- Keeps a track sprocket and its outer ball bearing apart on a 25 mm drive shaft.
- Sprocket hub: end face 24 mm from the sprocket's middle plane, 50.6 mm across.
- Bearing: inner ring starts 34.96 mm from the same plane; the ring's outside is 32 mm, and the seal beyond it must not be touched.
- An M8 bolt in the shaft's end clamps the stack with up to 18 kN.
- Turns with the shaft at 100 rpm, in wet and mud.
- 600 a year are needed.

The ring fills the 10.96 mm gap and passes the clamp force, so its end faces matter most. Turning from S235 tube gives both faces square to the bore.

The bore is 25.2 mm and slides over the shaft. The outside is 31 mm, which stays on the bearing's inner ring and clear of the seal.

After 0.3 mm chamfers the end faces keep about 203 mm². The bearing's rounded bore edge, up to 1 mm wide, leaves less in contact there: from 27 to 30.4 mm across, about 153 mm². At 18 kN that is 117 MPa, still below the yield of 235. Zinc plating protects the ring from the wet.

The model, in build123d:

```python
"""Sprocket spacer. z = 0 is its end face on the sprocket's hub, 24 mm from the sprocket's middle plane."""

from build123d import *

SHEET = 3.04
SPROCKET_HUB_L = 48
SHAFT_D = 25
CUP_BEARING_W = 12
BEAM_W = 100
BEAM_IN = BEAM_W - 2 * SHEET
BOTTOM = (Align.CENTER, Align.CENTER, Align.MIN)


def sleeve(bore, outside, length):
    with BuildPart() as ring:
        Cylinder(outside / 2, length, align=BOTTOM)
        Cylinder(bore / 2, length, align=BOTTOM, mode=Mode.SUBTRACT)
        chamfer(ring.edges().filter_by(GeomType.CIRCLE), 0.3)
    return ring.part


SPROCKET_SPACER = (SHAFT_D + 0.2, 31, BEAM_IN / 2 - CUP_BEARING_W - SPROCKET_HUB_L / 2)

result = sleeve(*SPROCKET_SPACER)
```
